Top seat of a lifting hanger; a removable arm's foot plate, 240 by 140 mm, is bolted down on it. Datum: the seat's centre; x towards the arm's tip, y away from the hanger's middle.

- Below, it is welded to a square tube, from x = 13 to 93 mm and up to y = 28, and to an upright plate, from x = -79 to 93 mm at y = 28 to 40.
- A rib stands outside that plate at x = -5 to 5, y = 40 to 60 mm.
- The hanger's upright panel reaches the seat's underside beside the tube, at x = 93 to 105 mm and up to y = 25.
- Screws go in from below, into threads in the arm's foot; allow for 20 mm washers.
- Force on the joint: up to 4.5 kN, level.
- The arm is set true at assembly and must come back to the same place after removal.
- 40 pieces a year.

What lies underneath decides where screws can go. On the inner side the tube and the panel block everything beyond x = 13, as the 15 mm left past the panel is too narrow for a washer, so the four 11 mm holes for M10 stand at x = -98 and -22 mm. At y = ±57 mm their washers clear the upright plate by 7 mm, and those at x = -22 clear the rib.

The seat matches the arm's foot at 240 by 140 mm. It is laser cut from S235 and welded to the hanger. Its top is then milled, leaving 12 mm, since the arm can only be as true as this face.

Friction under the screws carries the level force. Two 10 mm dowel holes at x = -60, between the screws, are reamed once the arm has been set, and bring it back after removal. If the dowels took all 4.5 kN, they would see 29 MPa in shear.

CAD program (OpenSCAD, mm):

```openscad
// Hanger flange.

$fn = 96;

clear_m10 = 11;  // ISO 273 clearance hole

plate = [240, 140, 12];
rear_hole_xs = [-98, -22];
frame_dowel = 10;
rear_dowel_x = -60;
row_pitch = 114;
eps = 0.01;

// Evenly spaced places, centred on 0.
function row(count, pitch) = [for (k = [0 : count - 1]) (k - (count - 1) / 2) * pitch];

module hole(d) {
    translate([0, 0, -eps])
        cylinder(d = d, h = plate.z + 2 * eps);
}

difference() {
    translate([-plate.x / 2, -plate.y / 2, 0])
        cube(plate);

    for (x = rear_hole_xs, y = row(2, row_pitch))
        translate([x, y, 0])
            hole(clear_m10);

    for (y = row(2, row_pitch))
        translate([rear_dowel_x, y, 0])
            hole(frame_dowel);
}
```
